- Anchors a lifting eye on top of a control cabinet, inside its hollow pitched roof. Two per cabinet, 60 a year.
- Datum: upper face of the cabinet's 2 mm top sheet. The part stands on it, 38 mm in from the cabinet's side.
- The underside of the roof's ridge, also 2 mm sheet, is 84 mm above. The flat along the ridge is 36 mm wide and has an 11 mm hole.
- The eye bolt is M10 with 17 mm of thread and a collar 25 mm across. It is rated for 230 kg and tightens down on the ridge.
- The pull must reach the top sheet without loading the thin roof.

The eye pulls above the roof, but the strength is in the cabinet below it. A solid pillar between the two carries the pull past the roof and lets the bolt be tightened without denting the ridge.

It is 84 long to fill the gap exactly, and 25 across, like the eye's collar, so the ridge sheet is clamped between equal faces. Welded round its foot, it spreads 230 kg, or 2,256 N, over 79 mm of weld: 29 N per mm.

The weld holds that, but the 2 mm sheet round it wouldn't by itself. Even if it were clamped all round at 38 mm from the pillar's middle, it would bend at 0.7 × 2,256 / 2² = 395 MPa, and its DC01 yields at 280 or less. So I've asked the cabinet's designer for an S235 flat bar under the sheet at each pillar, 25 high and 12 thick, welded to the sheet and at its ends to the cabinet's back and door frame, 302 mm apart. By itself that bar takes the pull at 2,256 × 302 / 4 / 1,250 = 136 MPa, and S235 yields at 235. The pillar stands over the middle of the bar, and no cabinet may be lifted by its eyes without it.

The bolt passes 2 mm of roof and uses 15 of thread. I tap M10 to 20 deep, with the core hole at 27 to leave room for the tap's lead.

It is turned from S235 bar, which welds well to the sheet. The ends are chamfered by 0.5, and the thread is masked for powder coating.

The part in FreeCAD (millimetres):

```python
"""Roof spacer."""

import FreeCAD as App
import Part
from FreeCAD import Vector

SHEET_T = 2
ROOF_H = 88
SPACER_D = 25
SPACER_THREAD = 20
SPACER_HOLE = 27

SPACER_H = ROOF_H - 2 * SHEET_T


def tapped_pillar(diameter, length, thread, depth):
    pillar = Part.makeCylinder(diameter / 2, length)
    rims = [e for e in pillar.Edges if isinstance(e.Curve, Part.Circle)]
    pillar = pillar.makeChamfer(0.5, rims)
    return pillar.cut(Part.makeCylinder(thread / 2, depth, Vector(0, 0, length - depth)))


spacer = tapped_pillar(SPACER_D, SPACER_H, 10, SPACER_THREAD)
spacer = spacer.cut(Part.makeCylinder(8.5 / 2, SPACER_HOLE, Vector(0, 0, SPACER_H - SPACER_HOLE)))

result = spacer
Part.show(result)
```
